An electrical cabinet hangs in front of a mesh wall on two horizontal bars. This is the lower one. Datum: the bar's centre, midway between the posts.

- Two posts of the wall stand behind it at ±425. An M8 countersunk screw, 100 long, goes through bar and post at each.
- The cabinet's back bears on the bar's front, with an M8 screw at ±270, 5 above centre. These screws go in from inside the cabinet, and nobody can reach behind the bar.
- The cabinet's back stands 40 in front of the posts.
- A cable conduit passes upright beyond the right end, its near side at 463.
- Load: half of a 50 kg cabinet, plus 750 N if someone leans on it.
- Six a year, indoors; it must not collect dirt inside.

The 40 mm between posts and cabinet sets the bar's depth, so I use 40 x 40 x 4 tube in S235. It is sawn to 894, and a 3 mm cap on each end brings it to 900, clear of the conduit and closed against dirt.

About 1,000 N acts in all, 500 N at each cabinet screw. The posts are only 155 further out, so the bending is 78 N m, or 14 MPa. The wall thickness is there for the welds.

At ±425 the bar has 20 mm holes for sleeves, wide enough to hold the screws' countersunk heads. At ±270 it has 16 mm holes for solid threaded bosses, which give the cabinet's screws a thread where no nut could be held. Both run through the tube and are countersunk at the back for a weld that is ground flush. A 5 mm hole underneath vents the tube during welding.

The model, in OpenSCAD:

```openscad
// Lower carrier bar.

$fn = 96;
eps = 0.01;

STRIP = 3;
WELD_PREP = 3;  // a sleeve's hole is countersunk this much wider, welded and ground flush
BAY = 850;
MIDDLE_X = BAY / 2;
BAR_W = 40;
BAR_H = 40;
BAR_WALL = 4;
BAR_R = 6;  // outer corner radius
BAR_L = 900;
BAR_Z = 1020;
CABINET_BOLT_X = 270;
CABINET_BOLT_Z = 1025;
CABINET_BOSS_D = 16;
BAR_SLEEVE_D = 20;
WELD_HOLE_D = 5;
SIDES = [-1, 1];


// a through bore, up from the origin
module drill(d, depth, sink = 0) {
    translate([0, 0, -eps])
        cylinder(h = depth + 2 * eps, d = d);
    if (sink > 0)
        translate([0, 0, -eps])
            cylinder(h = sink / 2 + eps, r1 = sink / 2 + eps, r2 = 0);
}

// a countersunk bore through the bar from its +y face
module sleeve_hole(x, z, d) {
    translate([x, BAR_W / 2, z])
        rotate([90, 0, 0])
            drill(d, BAR_W, sink = round(d + WELD_PREP));
}

module rounded_rectangle(w, h, r) {
    offset(r = r)
        square([w - 2 * r, h - 2 * r], center = true);
}

module hollow(w, h, wall, r) {
    difference() {
        rounded_rectangle(w, h, r);
        rounded_rectangle(w - 2 * wall, h - 2 * wall, r - wall);
    }
}


difference() {
    rotate([90, 0, 90])
        linear_extrude(height = BAR_L - 2 * STRIP, center = true)
            hollow(BAR_W, BAR_H, BAR_WALL, BAR_R);

    for (s = SIDES) {
        sleeve_hole(s * MIDDLE_X, 0, BAR_SLEEVE_D);
        sleeve_hole(s * CABINET_BOLT_X, CABINET_BOLT_Z - BAR_Z, CABINET_BOSS_D);
    }

    // for welding
    translate([0, 0, -BAR_H / 2])
        drill(WELD_HOLE_D, BAR_WALL);
}
```
